The thumb's end sits in a pocket that draws it along when an air drive on its back bends or straightens it.

- Datum: the plane of the seam to the back piece, with z = 0 at that piece's rear edge and z toward the tip.
- The seam is 14.7 mm from the middle at z = 0 and 12.5 mm at z = 43. From there it runs round the tip as a half circle.
- The rear end stays open for the thumb to enter.
- If the thumb stays stiff, the drive grows by 13 mm and pulls the pocket toward the tip. The thumb must not slip out.
- Under vacuum the drive pulls with 7.5 N to lift the thumb.
- It must suit thumbs of different thickness, on a limp hand, with sweat.

One pocket has to suit thin and thick thumbs, so I want a cloth that gives: 1.5 mm neoprene. The closed end curves both ways, which is why the piece is pressed hot over a thumb-shaped form, cooled on it and trimmed, with no seam under the pad of the thumb. Stretched cold, the neoprene would spring back flat.

The mouth is at z = 6 and the tip at z = 55.5, so the pocket is 48 mm deep inside the cloth. When the drive has grown by 13 mm, 35 mm of thumb is still held.

At the mouth it hangs 15.5 mm below the seam plane, and 11.5 mm at z = 43. Inside the cloth that leaves 14 and 10 mm. The wide end eases entry, and the shallower end lies against the thumb, so the lift under vacuum starts without much slack.

The part in build123d (millimetres):

```python
"""Thumb pocket."""

import math
from build123d import *

CLOTH = 1.5
SHEET = 1.2
SPAN = 18  # between the two upright ends of a bracket that holds the air drive
FOLD = 1.5
SHOULDER = 1.15
SHORT_FOLDS, LONG_FOLDS = 9, 11
TIPS = {"little": (13, 11, 10, 4, 12), "ring": (15, 11.8, 10.5, 6, 13.5), "middle": (14.5, 13.8, 10, 10, 14), "index": (15, 11, 11.5, 7, 13.5), "thumb": (16, 12.5, 9.5, 6, 15.5)}
WRAP_ANGLE = 67  # of a sleeve's back, to each side of its crown
TIP_TILT = 4  # of the seam, which rises toward the nail
POCKET_ENDS = {"little": 9, "ring": 10, "middle": 11, "index": 10, "thumb": 11.5}


def sin(degrees):
    return math.sin(math.radians(degrees))


def cos(degrees):
    return math.cos(math.radians(degrees))


def arch(points):
    return Edge.make_spline(points, parameters=list(range(len(points))))


def cloth_section(face, inside):
    return Wire([arch(face), Edge.make_line(face[-1], inside[-1]), arch(inside[::-1]), Edge.make_line(inside[0], face[0])])


def bellows_length(folds):
    return (folds - 1) * FOLD + 2 * SHOULDER


def folds_at(k):
    return LONG_FOLDS if k == 2 else SHORT_FOLDS


def seat_pitch(k):
    return SPAN + SHEET + bellows_length(folds_at(k))


def tip_pitch(digit):
    return seat_pitch(1 if digit == "thumb" else 2)


def tip_rows(digit):
    """Rows of a sleeve end: distance along the seam, half width, height of the back, depth of the pocket."""
    radius, half, reach, mouth, depth = TIPS[digit]
    end, root = tip_pitch(digit) + reach, radius * sin(WRAP_ANGLE)
    rows = []
    for share in (0, 0.25, 0.5, 0.75, 1):
        z = mouth + (end - mouth) * share
        rows.append((z, root + (half - root) * z / end, tip_height(digit, z), depth + (POCKET_ENDS[digit] - depth) * share * (0.6 + 0.4 * share)))
    return [(0, root, tip_height(digit, 0), depth), *rows]


def tip_height(digit, z):
    return TIPS[digit][0] * (1 - cos(WRAP_ANGLE)) - z * sin(TIP_TILT) / cos(TIP_TILT)


def sleeve_arch(z, half, height, side, depth):
    """Points of an arch on that side of the seam, depth under the cloth's face."""
    a, b = half / sin(WRAP_ANGLE) - depth, height / (1 - cos(WRAP_ANGLE)) - depth
    centre = height - depth - b
    end = math.degrees(math.acos(-centre / b))
    return [Vector(a * sin(end * n / 6), side * (centre + b * cos(end * n / 6)), z) for n in range(-6, 7)]


def pocket_rows(digit):
    return [(z, half, depth) for z, half, _, depth in tip_rows(digit)[1:]]


rows = pocket_rows("thumb")
side = 1

sections = [Face(cloth_section(*(sleeve_arch(*row, side, depth) for depth in (0, CLOTH)))) for row in rows]
with BuildPart() as part:
    loft(sections)
    revolve(sections[-1].split(Plane.YZ, Keep.TOP), Axis((0, 0, rows[-1][0]), (0, -1, 0)), 180)

result = part.part
```
